Dust on a damper's plunger would reach its guide ring and seal. A wiping ring in the housing's mouth has to stop it. We need 600 a year.

- Plunger: 32 mm, polished stainless steel, sliding 24 mm at up to 750 mm/s.
- Groove around it: floor diameter 36 mm, width 2.2 mm. The lips beside it clear the plunger by 0.2 mm.
- Friction: next to none. The lightest pallet pushes the plunger with 3.4 N, and the seal and guide rings already use about 3 N.
- It should also keep a film of oil on the plunger.
- Indoors, 0 to 60 °C. It is fitted by hand from inside the bore.

A rubber lip needs squeeze to wipe, and only some 0.4 N is left for friction. Soft wool felt soaked in oil wipes by light touch and holds the oil film.

The ring's bore is the plunger's own 32 mm, so it touches without being stretched. Outside it is 35.6 mm in a 36 mm groove, and 2 mm thick in a 2.2 mm width. It floats and follows the plunger, and the groove never presses it inward.

That leaves a web of 1.8 mm, too narrow for a steel-rule die. The ring is cut from sheet by laser, which also needs no tool. Felt is soft enough to fold into the groove by hand.

The part in CadQuery (millimetres):

```python
"""Wiper."""

import cadquery as cq

WIPER_W = 2
WIPER_D = 35.6
PLUNGER_D = 32

wiper = (
    cq.Workplane("XY")
    .circle(WIPER_D / 2)
    .circle(PLUNGER_D / 2)
    .extrude(WIPER_W)
)

result = wiper
```
